- Swing arm of a floor robot's right wheel; it carries motor, gears and axle. 100,000 a year.
- Datum: the axle and the motor's mounting face; a forward and 10° upward, b up and square to it, z outward (mm).
- Axle: two 8 × 16 × 5 bearings, at z −10.6 to −5.6 and −3.6 to 1.4.
- Gears turn at a = 0, 19.6 and 38.5, tip radii 15.5, 15.4 and 12.9. The last two have 2 × 14 pins.
- Motor at a = 54: spigot 6.4, two M3 screws 17 apart.
- A lid closes the greased gear room at z = 11.
- Hinge: 4 mm pin at (47.4, −19.0), between lugs at z −10.7 and 11.1; 28° of swing.
- Spring hook at (61.5, 22.3), pulling 8.9 N.
- At full drop, (63.6, 19.8) pushes a switch lever that ends at z = 5.
- Tyre: radius 35, z −19.5 to −0.5, hollow to radius 28 down to z = −13. It bears 10 N.

One moulding has to hold gear centres, bearings and hinge in line, so the arm is itself the gear case: an ABS tray 11 mm deep with 1.8 mm floor and walls, made in a two-plate mould.

The bearing boss reaches into the wheel's hollow, so the tyre's load falls close to the bearings. A shoulder parts the two seats, and six ribs in each are crushed by 0.2 mm on the diameter, which takes up moulding tolerance.

The hinge tube is 21.6 mm long and passes the tyre's middle at z = −10, so the wheel's load falls within its length. A long drafted core would leave it loose at one end; it is cored small and drilled to 4.1 mm. The remaining play cocks the arm by 0.1 / 21.6, or 0.27°.

A 3.5 mm thick horn takes the spring. At its 9 mm wide root, 11 mm below the spring, the pull gives 8.9 × 11 / (3.5 × 9² / 6), or about 2 MPa. A finger beside the eye works the switch. Four ears take the lid's screws.

CAD program (build123d, mm):

```python
"""Right arm."""

from math import acos, atan2, cos, degrees, hypot, pi, radians, sin, tan
from build123d import *

THIN = 1.8
DRAFT = 0.7
COVE = 1
SIDES = LEFT, RIGHT = 1, -1
AXLE = (8, 35)
ARM_X = 116.5
ARM_TILT = 10
PIVOT = (-42, 24.5)
PIVOT_END = -10.6
PIVOT_BORE = 4.1
CASE_RIM = 11
ARM_R, MOTOR_END_R = 18.4, 13.7
ARM_EARS, EAR_RAMPS = [(14, -21), (-17.2, -12), (3.6, 20.7), (66, -11)], (12, 12, 4, 4)
HORN_R, HORN_LEAN, HORN_TIP, HORN_T = 44, 10, 3.8, 3.5
FINGER_R, FINGER_LEAN, FINGER_X, FINGER_D = 42, 12.6, 119.3, 3.6     # presses the drop switch at the end of the drop
STAGE_1, STAGE_2, STAGE_3 = (0.5, 12, 50), (0.6, 13, 50), (0.7, 13, 43)
GEAR_PIN = 2
THRUST_R, THRUST = 1.7, 0.5                 # the gears run between collars, so that their gates, further out, turn free
BEARING = (8, 16, 5)                        # 688
WHEEL_BEARINGS = (-10.6, -3.6)
WHEEL_MOTOR = (24.4, 30.8, 6.4, 17, 3)


def centres(module, pinion, wheel):
    return module * (pinion + wheel) / 2


SECOND_A = centres(*STAGE_3)
FIRST_A = SECOND_A + centres(*STAGE_2)
MOTOR_A = FIRST_A + centres(*STAGE_1)
HORN_EYE = (PIVOT[0] - HORN_R * sin(radians(HORN_LEAN)), PIVOT[1] + HORN_R * cos(radians(HORN_LEAN)))


def outline(points):
    """A polygon; a third number rounds that corner."""
    with BuildSketch() as sketch:
        with BuildLine():
            Polyline([p[:2] for p in points], close=True)
        make_face()
        for radius in sorted({p[2] for p in points if len(p) > 2}):
            spots = [p for p in points if p[2:] == (radius,)]
            fillet([v for v in sketch.vertices() if any(hypot(v.X - p[0], v.Y - p[1]) < 1e-5 for p in spots)], radius)
    return sketch.sketch


def disc(radius, *places):
    with BuildSketch() as sketch:
        with Locations(*(places or [(0, 0)])):
            Circle(radius)
    return sketch.sketch


def wrap(*circles):
    """A belt round circles (x, y, radius), anticlockwise."""
    leaves = [atan2(b[1] - a[1], b[0] - a[0]) - acos((a[2] - b[2]) / hypot(b[0] - a[0], b[1] - a[1])) for a, b in zip(circles, circles[1:] + circles[:1])]
    on = lambda c, angle: (c[0] + c[2] * cos(angle), c[1] + c[2] * sin(angle))
    with BuildSketch() as sketch:
        with BuildLine():
            for k, circle in enumerate(circles):
                turn = (leaves[k] - leaves[k - 1]) % (2 * pi)
                if circle[2]:
                    ThreePointArc(on(circle, leaves[k - 1]), on(circle, leaves[k - 1] + turn / 2), on(circle, leaves[k]))
                Line(on(circle, leaves[k]), on(circles[(k + 1) % len(circles)], leaves[k]))
        make_face()
    return sketch.sketch


def polar(radius, angle, y=0):
    """A place by its angle from -y toward +x."""
    return radius * sin(radians(angle)), y - radius * cos(radians(angle))


def swung(point, about, angle):
    """A point in the robot's y (rearward) and z (up), as AXLE and PIVOT are, turned about a hinge along the robot's x."""
    return tuple(Vector(about) + (Vector(point) - Vector(about)).rotate(Axis.Z, angle))[:2]


def prism(sketch, start, end, draft=DRAFT, on=Plane.XY):
    """The sketch lies at start, and narrows by the draft toward end."""
    with BuildPart() as body:
        extrude(sketch, abs(end - start), dir=(0, 0, 1))
        if draft:
            walls = [f for f in body.faces() if abs(f.normal_at().Z) < 0.5]
            add([s.draft([f for f in s.faces() if f in walls], Plane.XY, draft) for s in body.solids()], mode=Mode.REPLACE)
    return (body.part if end > start else body.part.mirror(Plane.XY)).moved(Location(on.offset(start)))


def turned(profile, on=Plane.XY):
    """A profile of (radius, height), revolved."""
    with BuildPart() as body:
        revolve(Plane.XZ * outline(profile), Axis.Z)
    return body.part.moved(Location(on))


def pad(sketch, start, end, draft=DRAFT, on=Plane.XY):
    add(prism(sketch, start, end, draft, on))


def pocket(sketch, start, end, draft=DRAFT, on=Plane.XY):
    add(prism(sketch, start, end, draft, on), mode=Mode.SUBTRACT)


def remove(*shapes):
    add(list(shapes), mode=Mode.SUBTRACT)


def corners(shape, way):
    """Its sharp edges: the outside corners (1), or the inside ones (-1)."""
    seen = {}
    for face in shape.faces():
        for edge in face.edges():
            seen.setdefault(edge, []).append((face.normal_at(edge @ 0.5), edge % 0.5))
    return ShapeList(edge for edge, pair in seen.items() if len(pair) == 2 and way * pair[0][0].cross(pair[1][0]).dot(pair[0][1]) > 0.6)


def cove(part, where, radius=COVE):
    """Rounds those of its inside corners whose middle (x, y, z) is asked for."""
    fillet([edge for edge in corners(part.part, -1) if where(*edge @ 0.5)], radius)


def pilot(screw, places, start, end, on=Plane.XY):
    """Cored holes for thread-forming screws."""
    return prism(disc(round(0.4 * screw, 2), *places), start, end, 0.55, on)


ARMS = {side: Plane((side * ARM_X, *AXLE), (0, -cos(radians(ARM_TILT)), sin(radians(ARM_TILT))), (side, 0, 0)) for side in SIDES}


def on_arm(y, z):
    return tuple(ARMS[RIGHT].to_local_coords(Vector(0, y, z)))[:2]


def arm_outline(inset=0):
    return wrap((0, 0, ARM_R - inset), (SECOND_A, 0, ARM_R - inset), (MOTOR_A, 0, MOTOR_END_R - inset), (SECOND_A, 0, ARM_R - inset))


def ears(places, toward, ramps=(4, 4, 4)):
    """Screw ears on a gear case, each tied toward the nearest point of its middle line; a wide tie makes a ramp."""
    return [wrap((a, b, 2.6), (min(max(a, 0), toward), 0, ramp)) for (a, b), ramp in zip(places, ramps)]


def bearing_seat(mouth, floor):
    """A 688 bearing's seat: a lead-in, a bore, and six ribs that the bearing crushes by 0.2 on its diameter."""
    r, way = BEARING[1] / 2, 1 if floor > mouth else -1
    ribs = prism(disc(0.8, *(polar(r + 0.68, 60 * k) for k in range(6))), floor, floor - 4 * way, 0.55)
    return turned([(0, mouth), (r + 0.4, mouth), (r + 0.13, mouth + 0.4 * way), (r + 0.05, floor), (0, floor)]) - ribs


def gear_case(shape, pins, motor_a, motor):
    """The tray of a gear case, with the motor's face. Each gear pin lies captive between two blind seats, here and in the lid."""
    pocket(shape(THIN), CASE_RIM, THIN)
    pad(disc(2.3, *((a, 0) for a in pins)) - disc(motor[0] / 2 + 0.1, (motor_a, 0)), 0.5, -1.6)
    pad(disc(THRUST_R, *((a, 0) for a in pins)), THIN, THIN + THRUST, 0)
    pocket(disc(GEAR_PIN / 2 - 0.015, *((a, 0) for a in pins)), THIN + THRUST, -0.2, 0)
    pocket(disc(motor[2] / 2 + 0.05, (motor_a, 0)) + disc(motor[4] / 2 + 0.15, *((motor_a, side * motor[3] / 2) for side in SIDES)), 0, THIN, 0)


side = RIGHT
bore = PIVOT_BORE
draft = 0

pivot, eye = on_arm(*PIVOT), on_arm(*HORN_EYE)
lean = HORN_LEAN - degrees(HORN_TIP / HORN_R)
horn = wrap((*eye, HORN_TIP), (*on_arm(PIVOT[0] - 25 * tan(radians(lean)), PIVOT[1] + 25), 0), (*on_arm(HORN_EYE[0] - HORN_TIP, 50), 0))
r = BEARING[1] / 2
with BuildPart() as part:
    pad(arm_outline(), CASE_RIM, 0)
    add([prism(lobe, CASE_RIM, 0) for lobe in (*ears(ARM_EARS, MOTOR_A, EAR_RAMPS), wrap((*pivot, 4.3), (pivot[0] - 2, -7, 6)))])
    pad(horn, CASE_RIM, CASE_RIM - HORN_T)
    pad(disc(FINGER_D / 2, on_arm(*swung((PIVOT[0], PIVOT[1] + FINGER_R), PIVOT, FINGER_LEAN))), CASE_RIM - HORN_T, FINGER_X - ARM_X)
    pad(disc(r + 2.2), 0.5, WHEEL_BEARINGS[0])
    pad(disc(4, pivot), 0.5, PIVOT_END)
    cove(part, lambda x, y, z: abs(z) < 0.01 and hypot(x, y) < r + 3)
    gear_case(arm_outline, (SECOND_A, FIRST_A), MOTOR_A, WHEEL_MOTOR)
    cove(part, lambda x, y, z: abs(z - THIN) < 0.01 and not arm_outline(2 * THIN).face().is_inside((x, y)), 0.8)
    # seats for two 688 bearings, with a shoulder between them
    inner, outer = WHEEL_BEARINGS[1], WHEEL_BEARINGS[0] + BEARING[2]
    remove(bearing_seat(THIN, inner), bearing_seat(WHEEL_BEARINGS[0], outer), prism(disc(r - 1), outer, inner, 0))
    remove(pilot(2.2, ARM_EARS, CASE_RIM, 4.5), prism(disc(bore / 2, pivot), CASE_RIM, PIVOT_END, draft), prism(disc(1.15, (eye[0] - 1, eye[1])), CASE_RIM, 0))
    if side == LEFT:
        mirror(about=Plane.XZ, mode=Mode.REPLACE)

result = part.part
```
